This plate rises with a robot's load of 500 kg and carries its turntable; 150 are built a year. From the turntable's axis, x runs sideways and y lengthwise. On top lies a slewing ring with a 248 mm bore, a 314 mm ball circle, eight M8 screws on a 139 mm radius and two 8 mm dowels at x = ±139. A camera looks up through the middle. Four lifting lugs are welded underneath at x = ±124, y = ±150, each loaded with up to 3.1 kN. Four guide posts point down at x = ±170.5, y = ±68; their 25 mm seats run on through bosses 24 mm high, welded underneath. A gearmotor hangs at y = 210, with a 50 mm pilot and four M6 screws on a 35 mm radius; its gear meshes with the ring. A 12 mm switch reads the turntable from a radius of 225 mm. Two M4 screws at x = ±38, y = 214 hold a guard for the gears on top, and two at x = ±30, y = 150 hold a cable hanger underneath.

The load comes down on the ring and leaves through four lugs just outside it, so a flat plate with an ear at each lug and post is enough. It is 12 mm S355, laser cut. A lug stands about 38 mm outside the ball circle; 3.1 kN there bends a 52 mm wide ear, of which the milled seat leaves 11 mm, with about 112 MPa.

The middle is open to 244 mm for the camera. A tongue at the rear carries the gearmotor, whose M6 heads are countersunk.

Welding warps the plate, and a bent slewing ring turns stiffly. So a seat of 322 mm diameter is milled 1 mm deep afterwards. One dowel gets a round hole and the other a slot 10 mm long, so a small error in their distance doesn't matter.

The post seats and motor pilot are bored last, located from those dowels, which keeps the gears' centre distance true. Four 9 mm holes hold the plate in the fixture.

The part in build123d (millimetres):

```python
"""Platform. Carries the slewing ring on a milled seat, and the turn drive; at each corner an ear takes a lug and a guide post.
One of the ring's dowels places it, in a round hole; the other only clocks it, in a slot along their line."""

import math
from build123d import *

MODULE = 2.5
GEAR_TEETH = 150
PINION_TEETH = 18
SLEW_BORE_R = 124
RACE_R = 157
SLEW_SCREW_R = 139
SLEW_DOWEL, SLEW_SLOT = (8, 20), 10  # half of each dowel stands in the inner ring
ZERO_R = 225
ZERO_ANGLE = 105
GUARD_SCREW = (38, 4)
PLATE = 8
HEAVY = 12
WEB_X = 140
LINK_Y = 150
LEVER_X = 118
GUIDE_Y = 68
GUIDE_SEAT = 25
GUIDE_BLOCK = (45, 35)
EAR_R, RING_SEAT_R, SEAT_SKIM, PLATFORM_HOLD = 26, 161, 1, (100, 146)
TURN_PILOT, TURN_SCREW_R = 50, 35
HANGER_SCREW = (30, 150)
TIGHT = 0.03
LEAD_IN = 0.5
CLEAR = {3: 3.4, 4: 4.5, 5: 5.5, 6: 6.6, 8: 9, 10: 11}
SIDES = (1, -1)
CORNERS = [(u, v) for u in SIDES for v in SIDES]
DOWN = (Align.CENTER, Align.CENTER, Align.MAX)
CUT, FLIP = Mode.SUBTRACT, Rot(180, 0, 0)


def sin(degrees):
    return math.sin(math.radians(degrees))


def cos(degrees):
    return math.cos(math.radians(degrees))


def polar(radius, count, start=0.0):
    return [(radius * cos(start + k * 360 / count), radius * sin(start + k * 360 / count)) for k in range(count)]


WEB_OUT = WEB_X + PLATE
GUIDE_X = WEB_OUT + GUIDE_BLOCK[0] / 2
PINION_Y = MODULE * (GEAR_TEETH + PINION_TEETH) / 2
GUIDES = [(u * GUIDE_X, v * GUIDE_Y) for u, v in CORNERS]
PLATFORM_HOLDS = [(u * PLATFORM_HOLD[0], v * PLATFORM_HOLD[1]) for u, v in CORNERS]
TURN_SCREWS = [(u, PINION_Y + v) for u, v in polar(TURN_SCREW_R, 4, 45)]
GUARD_SPOTS = [(side * GUARD_SCREW[0], PINION_Y + GUARD_SCREW[1]) for side in SIDES]
SLEW_SCREWS, SLEW_DOWELS = polar(SLEW_SCREW_R, 8, 22.5), polar(SLEW_SCREW_R, 2)
ZERO_SPOT = polar(ZERO_R, 1, ZERO_ANGLE)[0]
HANGER_SPOTS = [(u * HANGER_SCREW[0], HANGER_SCREW[1]) for u in SIDES]


def hole(d, depth, *places):
    """Round holes from each place down its z."""
    with Locations(*places or [(0, 0, 0)]):
        Cylinder(d / 2, depth, align=DOWN, mode=CUT)


def fitted(d, depth, *places, both_ends=True):
    """Bores for fits, with a lead-in at the mouth and at the far end."""
    hole(d, depth, *places)
    with Locations(*places, *[place * Pos(0, 0, -depth) * FLIP for place in places if both_ends]):
        Cone(d / 2, d / 2 + LEAD_IN, LEAD_IN, align=DOWN, mode=CUT)


def countersunk(size, depth, *places):
    """Clearance holes with the seat of an ISO 10642 head."""
    hole(CLEAR[size], depth, *places)
    with Locations(*places):
        Cone(size / 2, 1.12 * size, 0.62 * size, align=DOWN, mode=CUT)


def level(spots, z):
    return [Pos(x, y, z) for x, y in spots]


def web(a, a_radius, b, b_radius):
    """The four corners of the web between two round bosses, where its edges touch them."""
    a, b = Vector(a), Vector(b)
    turn = math.degrees(math.acos((a_radius - b_radius) / (b - a).length))
    left, right = ((b - a).normalized().rotate(Axis.Z, side * turn) for side in SIDES)
    return [a + right * a_radius, b + right * b_radius, b + left * b_radius, a + left * a_radius]


dowel, seat = SLEW_DOWEL[0] + TIGHT, HEAVY - SEAT_SKIM
with BuildPart() as platform:
    with BuildSketch():
        Circle(RACE_R + 3)
        for u, v in CORNERS:
            lug, post = (u * (LEVER_X + HEAVY / 2), v * LINK_Y), (u * GUIDE_X, v * GUIDE_Y)
            for corners in (web((0, 0), 105, lug, EAR_R), web((0, 0), 105, post, EAR_R), web(lug, EAR_R, post, EAR_R)):
                Polygon(*corners, align=None)
            with Locations(lug, post):
                Circle(EAR_R)
        with Locations((-10, PINION_Y + 38)):
            RectangleRounded(130, 130, 20, align=(Align.CENTER, Align.MAX))
        Circle(SLEW_BORE_R - 2, mode=CUT)
    extrude(amount=HEAVY)
    hole(2 * RING_SEAT_R, SEAT_SKIM, (0, 0, HEAVY))
    hole(GUIDE_SEAT, HEAVY, *level(GUIDES, HEAVY))
    hole(4, HEAVY, *level(GUARD_SPOTS + HANGER_SPOTS, HEAVY))
    hole(8, HEAVY, *level(SLEW_SCREWS, HEAVY))
    fitted(dowel, seat, Pos(*SLEW_DOWELS[0], seat), both_ends=False)
    with BuildSketch():
        with Locations(SLEW_DOWELS[1]):
            SlotOverall(SLEW_SLOT, dowel)
    extrude(amount=seat, mode=CUT)
    chamfer(platform.edges(Select.LAST).group_by(Axis.Z)[-1], LEAD_IN)
    fitted(TURN_PILOT, HEAVY, Pos(0, PINION_Y) * FLIP, both_ends=False)
    countersunk(6, HEAVY, *level(TURN_SCREWS, HEAVY))
    hole(12.5, HEAVY, *level([ZERO_SPOT], HEAVY))  # for the zero switch
    hole(CLEAR[8], HEAVY, *level(PLATFORM_HOLDS, HEAVY))  # for the milling fixture's screws

result = platform.part
```
